A pair of angular-contact bearings sits against a shoulder in an aluminium block, and something must hold their outer rings there when the shaft is pulled forward with up to 13.5 kN. The rings are 62 mm outside and about 52 inside at the face. Take that front face as zero, forward positive. The block's bore ends in a flat seat at 11 mm, with six M4 threads on radius 35, the first at 30 degrees. Around and ahead of the seat there is room of 82 mm diameter up to 21 mm. A rotor of 47 mm diameter turns through the middle. Motor leads pass through a 7 mm hole at radius 36.4 and 60 degrees, and a 3 mm dowel at radius 38.5 and 120 degrees. The bearings' width varies a little from pair to pair. Volume is 300 a year.

The piece has to reach 11 mm down a bore and clamp, whatever the bearings' exact width. So it is a flanged ring whose spigot is 11.7 mm long. With a pair of full width the flange stops 0.7 mm short of its seat, and the screws press on the rings, not on the block.

The narrowest pairs set that length. Rings made for matched mounting may each be 0.25 mm under their nominal width, so a pair may be 0.5 mm short. With a spigot of 11.4 mm the flange would then land on the block and leave the rings 0.1 mm loose; 11.7 mm keeps 0.2 mm under the flange even then. With a pair of full width the screws' 4 mm heads end at 20.7 mm, still within the room's 21.

A pull of 13.5 kN puts 2.25 kN on each of six M4 screws, or 256 MPa. The screws sit only 4 mm outside the ring's edge, so the 5 mm flange bends little. C45 is stiff and cheap enough, turned from bar and blackened.

The 50 mm bore gives the 47 mm rotor 1.5 mm all round and still covers the outer ring's face. The flange is 80 mm across, inside the room of 82. Two notches, 8 mm wide and open to the rim, let leads and dowel through; both fall between screws.

The part in FreeCAD (millimetres):

```python
"""Bearing plate."""

import math
import FreeCAD as App
import Part
from FreeCAD import Vector

CLEARANCE = {2.5: 2.7, 3: 3.4, 4: 4.5, 5: 5.5, 6: 6.6, 8: 9}
SPIGOT_PLAY = 0.06
BEARING_D = 62
PLATE_SPIGOT, PLATE_T, PLATE_D, PLATE_BORE, PLATE_SCREW_R = 11.7, 5, 80, 50, 35  # the spigot clamps even a pair 0.5 under its width
LEADWAY_R = 36.4
LEADWAY_ANGLE = 60
LEAD_NOTCH_W = 8
LINER_DOWEL_ANGLE = 120


def polar(radius, angle):
    return radius * math.cos(math.radians(angle)), radius * math.sin(math.radians(angle))


def ring_of(radius, count, first):
    return [polar(radius, first + 360 * k / count) for k in range(count)]


PLATE_SCREWS = ring_of(PLATE_SCREW_R, 6, 30)
PLATE_NOTCH_ANGLES = (LEADWAY_ANGLE, LINER_DOWEL_ANGLE)
PLATE_OUTSIDE = [(BEARING_D - SPIGOT_PLAY, 0, 0.8), (BEARING_D - SPIGOT_PLAY, PLATE_SPIGOT), (PLATE_D, PLATE_SPIGOT, 0.5), (PLATE_D, PLATE_SPIGOT + PLATE_T, 0.5)]
PLATE_INSIDE = [(PLATE_BORE, 0, 0.5), (PLATE_BORE, PLATE_SPIGOT + PLATE_T, 1)]


def chamfered(steps, faces=-1):
    """The corners of an outline, each broken by its further numbers. End faces run inward (-1) from an outside, outward (1) from a bore."""
    run = [(steps[0][0] + faces, steps[0][1]), *steps, (steps[-1][0] + faces, steps[-1][1])]
    way = lambda a, b: (b > a) - (b < a)
    corners = []
    for before, (d, z, *size), after in zip(run, run[1:], run[2:]):
        corners += [(d + 2 * size[0] * way(d, p[0]), z + size[-1] * way(z, p[1])) for p in (before, after)] if size else [(d, z)]
    return corners


def half_section(outside, inside):
    """The face that revolves about Z into a turned piece."""
    points = [Vector(d / 2, 0, z) for d, z in chamfered(outside) + chamfered(inside, 1)[::-1]]
    return Part.Face(Part.makePolygon(points + points[:1]))


def drilled(d, depth, x, y, z):
    """A hole down from a point."""
    return Part.makeCylinder(d / 2, depth, Vector(x, y, z), Vector(0, 0, -1))


def notch(angle):
    """A round-ended notch through the flange, open at the rim."""
    r = LEAD_NOTCH_W / 2
    a, b = Vector(LEADWAY_R, r, PLATE_SPIGOT), Vector(LEADWAY_R, -r, PLATE_SPIGOT)
    c, d = Vector(PLATE_D, -r, PLATE_SPIGOT), Vector(PLATE_D, r, PLATE_SPIGOT)
    outline = Part.Wire([
        Part.Arc(a, Vector(LEADWAY_R - r, 0, PLATE_SPIGOT), b).toShape(),
        Part.LineSegment(b, c).toShape(),
        Part.LineSegment(c, d).toShape(),
        Part.LineSegment(d, a).toShape(),
    ])
    return Part.Face(outline).extrude(Vector(0, 0, PLATE_T)).rotated(Vector(0, 0, 0), Vector(0, 0, 1), angle)


plate = half_section(PLATE_OUTSIDE, PLATE_INSIDE).revolve(Vector(0, 0, 0), Vector(0, 0, 1), 360)
plate = plate.rotated(Vector(0, 0, 0), Vector(0, 0, 1), LEADWAY_ANGLE)  # the rim's seam falls in a notch
screws = [drilled(CLEARANCE[4], PLATE_T, x, y, PLATE_SPIGOT + PLATE_T) for x, y in PLATE_SCREWS]
notches = [notch(angle) for angle in PLATE_NOTCH_ANGLES]  # the motor's leads and the liner's dowel pass here

result = plate.cut(screws + notches)
Part.show(result)
```
